Five blade arms of a wind turbine lie on a hub like spokes, 72° apart, and this part closes the sandwich from above.

- Arms: 40 mm high, with flat tops out to 75 mm from the rotor's axis. In each stand two steel sleeves, 11.1 mm across, flush with the top, at 38 and 62 mm from the axis on one radial line.
- Screws: M6, one down each sleeve into the hub, with washers 12 mm across. Each clamps with about 7 kN.
- Hub nut: on the axis, 24 mm across flats, its top 1.5 mm below the arms' tops. It is checked yearly with a socket about 34 mm across, with the blades in place.

If the cable breaks in a storm, each blade pulls outward with 2.6 kN at the arm's half height, so half of it comes to this part. It lies open to rain and sun, -40 to 80 °C. 5,000 a year.

A flat ring does the job: it spreads the ten screws' force over the sleeves and ties the five arms together at the top, where their pulls cancel. All its features are holes through a sheet, so it is pierced and blanked in a press. 304 stainless stands the rain without a coating, which the washers would crush.

The outside is 138 mm. The outer washers reach 68 mm from the axis and the plate 69, so washers and sleeve ends bear on it fully, and the edge stays on the arms' flats. The 40 mm hole lets the socket down to the hub's nut.

Ten 6.6 mm holes clear the M6 screws by 0.3 mm all round. The sheet is 3.04 mm thick, which the tolerance of 3 mm stainless sheet takes in; order it as 3 mm, since 11 gauge is 3.04 mm only in plain steel, and 3.18 mm in stainless. Half of a blade's pull is 1.3 kN, or 650 N a screw. Even with no friction, an outer screw would have to shear two strips of 3.7 x 3.04 mm to the edge, at 29 MPa.

The model, in CadQuery:

```python
"""Top plate."""

import cadquery as cq

PLATE_D, PLATE_T = 138, 3.04  # 3 mm stainless sheet, within its tolerance
PLATE_BORE = 40
SCREW_RADII = (38, 62)
SCREW_HOLE_D = 6.6
BLADES = 5

plate = cq.Workplane("XY").circle(PLATE_D / 2).circle(PLATE_BORE / 2).extrude(PLATE_T)

# Five radial pairs, the first along x.
for r in SCREW_RADII:
    screw_holes = (
        cq.Workplane("XY")
        .polarArray(r, 0, 360, BLADES)
        .circle(SCREW_HOLE_D / 2)
        .extrude(PLATE_T)
    )
    plate = plate.cut(screw_holes)

result = plate
```
